We need the piece that joins a small hand pump's outlet to an air tube and houses the check valve. Datum: the outlet's end face on its axis; x away from the pump, in mm.

- Outlet: 5.1 across for 2.8, then a shoulder to 7.4. Two teeth, left and right, are 1.8 wide and reach 5.1 from the axis, with square backs at x = -5.9.
- Seat: a 2.5 × 1.3 O-ring on the end face.
- Poppet: head 3.6 across, its back at x = 2.15 when shut. It needs at least 1 of lift, and air must get past it when open.
- Tube: silicone, 2.5 bore, 5 outside.
- Frame: leaves 6.2 either side of the axis.
- Pump: its end wall is at x = -7.8, and a lug on it passes 5.3 above the axis.

Pressure is 2.9 bar, or about 4 if a child over-pumps. Children assemble it by hand, and should be able to see the valve. 60,000 a year.

Clear polycarbonate shows the valve and is tough enough for snap latches. It is injection moulded: one core carries the whole bore, and two slides form the nozzle's shank and the latch windows.

One ring does two jobs. Its pocket is 1.05 mm deep for a 1.3 mm cord, so the nipped ring seals the joint as well as seating the poppet.

Two latches, 1.2 mm thick, click over the teeth. Their draft leaves 0.38 mm of hook, so each bends 0.38 mm over 6.9 mm: 1.5 × 1.2 × 0.38 / 6.9² = 1.4% strain. The fitting can go 0.2 mm further on than it sits, so the latches always click, and the ring then draws it back against the teeth. They reach 5.85 mm from the axis, inside the frame's 6.2.

The chamber gives 1.35 mm of lift, and a slot in its floor lets air past the open poppet. The nozzle has a 3.5 mm shank behind a 4.5 mm barb.

The part in CadQuery (millimetres):

```python
"""Valve fitting, drawn along Z, which is the brief's x: the outlet's end face lies at Z = 73, and the latches at either side in Y.
Two latches hold it on the pump's outlet, where it nips the seat ring: one ring seals both the valve and the joint"""

import math
import cadquery as cq

DRAFT = 0.6  # on the latches
LAND = 2.8  # length of the outlet's narrow end, which the fitting slips over
LEAD = 0.3  # lead-in chamfer of a peg or a socket


def rise(run, angle):
    return run * math.tan(math.radians(angle))


NOZZLE_D, BARB, BARB_LENGTH, AIRWAY = 3.5, 4.5, 2.7, 1.2  # the tube holds on a barb to about 5.5 bar
FITTING_SHANK = 3
POPPET_HEAD = 3.6
SEAT_POCKET = 5.2
SEAT_DEPTH = 1.05
OUTLET_D = 7.4
FITTING_R = 5.1
FITTING_BAND = 74
FITTING_SHOULDER = 78.3
OUTLET_END = 73
FITTING_FLOOR = 76.5
TUBE_BORE = 2.5
FITTING_MOUTH = OUTLET_END - LAND
LATCH_END = 65.7
LATCH_FACE = 67.1
LATCH_Y = 4.65
LATCH_THICK = 1.2
TOOTH_HALF = 0.9
LATCH_ROOM = 0.2  # the fitting goes so much further on than it sits, and the seat ring draws it back against the teeth


def prism(width, y0, y1, z0, z1, draft=1.0):
    """The outline raised from z0 to z1, narrowing by the draft."""
    depth, inset = abs(y1 - y0), rise(abs(z1 - z0), draft)
    return (
        cq.Workplane("XY", origin=(0, (y0 + y1) / 2, z0))
        .rect(width, depth)
        .workplane(offset=z1 - z0)
        .rect(width - 2 * inset, depth - 2 * inset)
        .loft(ruled=True)
    )


def nozzle_outline(shank):
    """A barbed nozzle from its shoulder to its tip: (radius, length)."""
    return [(NOZZLE_D / 2, 0), (NOZZLE_D / 2, shank), (BARB / 2, shank), (BARB / 2, shank + 0.3), (TUBE_BORE / 2 + 0.05, shank + BARB_LENGTH)]


def latch_window(side, reach):
    return cq.Workplane("XY", origin=(0, side * (LATCH_Y + reach) / 2, LATCH_FACE)).box(
        2 * (TOOTH_HALF + 0.15), reach - LATCH_Y, FITTING_MOUTH - 0.4 - LATCH_FACE, centered=(True, True, False)
    )


bore, chamber, nip, skirt = SEAT_POCKET / 2, POPPET_HEAD / 2 + 0.25, OUTLET_END + SEAT_DEPTH, OUTLET_D / 2
mouth, spout = FITTING_MOUTH + LATCH_ROOM, [(r, FITTING_SHOULDER + along) for r, along in nozzle_outline(FITTING_SHANK)]

fitting = (
    cq.Workplane("XZ")
    .polyline([
        (bore + LEAD, mouth), (skirt - 0.05, mouth), (skirt, FITTING_BAND), (FITTING_R, FITTING_BAND),
        (FITTING_R - 0.07, FITTING_SHOULDER), *spout, (AIRWAY / 2, spout[-1][1]),
        (AIRWAY / 2 + 0.1, FITTING_FLOOR), (chamber, FITTING_FLOOR), (chamber, nip), (bore, nip), (bore + 0.03, mouth + LEAD),
    ])
    .close()
    .revolve(360, (0, 0, 0), (0, 1, 0))
)

for side in (-1, 1):
    outside = side * (LATCH_Y + LATCH_THICK)
    fitting = (
        fitting
        .union(prism(4.6, side * LATCH_Y, outside, FITTING_BAND, LATCH_END, DRAFT))
        .union(prism(4.6, side * skirt, outside, FITTING_BAND, FITTING_BAND + 2))
        .cut(latch_window(side, 7))
    )

air_slot = (
    cq.Workplane("XY", origin=(0, 0, FITTING_FLOOR))
    .circle(chamber)
    .extrude(0.7, taper=1)
    .intersect(cq.Workplane("XY", origin=(0, 0, FITTING_FLOOR)).box(6, 2, 4))
)
fitting = fitting.cut(air_slot)  # lets air past the open poppet

result = fitting
```
